Chips of 5 x 2.5 x 1.2 mm reach the outlet of a vibrating bowl in one file, but some are stacked or stand on edge. This piece must turn those back into the bowl and roof the start of the outlet groove.

Datum: bowl axis; x right, y rear.
- It lies on a flat plate whose groove is 2.9 wide and 1.8 deep, with its outer wall at y = 91.3. Chips enter along +x from x = 0.
- The groove's inner wall starts only at x = 12, 4.5 from the outer one, and closes in to the 2.9 at x = 22. Before x = 12 the groove's floor is open to the bowl.
- The groove's wall is flared by 0.8 at x = 0, down to nothing at x = 5.
- The plate reaches 13 mm outside the wall.
- Rejected chips fall into the bowl, inward of radius 89 about (0, -3).
- Other guides begin at the 65° ray from the datum.
- M4 screw at (12, 98.3); 3 mm dowels, standing 2 mm proud, at (5, 98.3) and (37.4, 97.1).
- It comes off for cleaning and must return to its place.
- 300 a year.

The groove's depth does the measuring. Under a flat cover 1.8 mm is open, so one flat chip of 1.2 passes, while two stacked (2.4) or one on edge (2.5) strike the cover's front.

That front is slanted. It starts at the groove's wall at x = 5 and runs inward at 35° to the flow for about 11 mm, to the cover's inner edge. A chip that strikes it is led sideways and drops into the bowl, where a square front would hold it and block the file. Ahead of the wiper the edge follows the flare of the wall.

The piece is 2 mm 304 stainless sheet, laser-cut and tumbled, as thick as the dowels stand proud. The dowels fix the wiper's place each time the cover is refitted; their holes are 3.1, for an easy fit. They are 32 mm apart, so the play hardly turns the cover. One M4 screw is then enough to hold it.

CAD program (FreeCAD, mm):

```python
"""Entry cover."""

from math import cos, radians, sin

import FreeCAD as App
import Part
from FreeCAD import Vector

CLEAR = {3: 3.4, 4: 4.5, 5: 5.5, 6: 6.6, 8: 8.5, 10: 11}


def polar(r, angle, centre=(0, 0)):
    return centre[0] + r * cos(radians(angle)), centre[1] + r * sin(radians(angle))


BOWL_D = 228
TRACK_W = 12
TRACK_R = 86
LEFT, RIGHT = (0, TRACK_W / 4), (0, -TRACK_W / 4)  # the bowl's spiral track is half circles about these two centres
JOINT = 0.2
STEP, LEAD_IN = 0.3, 0.8  # the groove's wall stands back from that of the ledge which brings the chips, and its mouth is flared
FENCE_START = 65
LEDGE_W = 2
LEDGE_Y = TRACK_R + LEFT[1] + LEDGE_W  # the wall of the ledge which brings the chips, at its end
LANE_R = LEDGE_Y + STEP  # the outer wall of the outlet lane
LANE_AT = (22, 0)
ENTRY_R = 89
WIPER_X = 5
WIPER_ANGLE = 35
GUIDE_W = 13
GUIDE_T = 2
SCREW_R = LANE_R + 7
COVER_SCREW = (12, SCREW_R)
DOWELS = [(5, SCREW_R), polar(SCREW_R, 81, LANE_AT)]
DOWEL_D = 3
DOWEL_PLAY = 0.1


def plate(points):
    outline = Part.makePolygon([Vector(x, y, 0) for x, y in points + points[:1]])
    return Part.Face(outline).extrude(Vector(0, 0, GUIDE_T))


def disc(d, centre):
    return Part.makeCylinder(d / 2, GUIDE_T, Vector(centre[0], centre[1], 0))


def sector(first, last, centre=(0, 0)):
    """A wedge wider than the bowl, anticlockwise from first to last."""
    return plate([centre] + [polar(BOWL_D, first + (last - first) * k / 3, centre) for k in range(4)])


def lane(offset):
    """The upper half of all that lies inside the wall of the outlet lane, moved out by offset."""
    r = LANE_R + offset
    start = Vector(LANE_AT[0], r, 0)
    middle = Vector(*polar(r, 45, LANE_AT), 0)
    end = Vector(LANE_AT[0] + r, 0, 0)
    outline = Part.Wire([
        Part.makeLine(Vector(JOINT, 0, 0), Vector(JOINT, r, 0)),
        Part.makeLine(Vector(JOINT, r, 0), start),
        Part.Arc(start, middle, end).toShape(),
        Part.makeLine(end, Vector(JOINT, 0, 0)),
    ])
    return Part.Face(outline).extrude(Vector(0, 0, GUIDE_T))


# the slanted front wipes parts that are stacked or on edge back into the bowl
wiper = (WIPER_X, LANE_R)
front = plate([(0, 0), polar(GUIDE_W, -WIPER_ANGLE, wiper), wiper, (0, LANE_R + LEAD_IN)])

cover = lane(GUIDE_W).common(sector(FENCE_START + JOINT, 95))
cover = cover.cut(disc(2 * ENTRY_R, RIGHT)).cut(front)
cover = cover.cut(disc(CLEAR[4], COVER_SCREW))
for dowel in DOWELS:
    cover = cover.cut(disc(DOWEL_D + DOWEL_PLAY, dowel))

result = cover
Part.show(result)
```
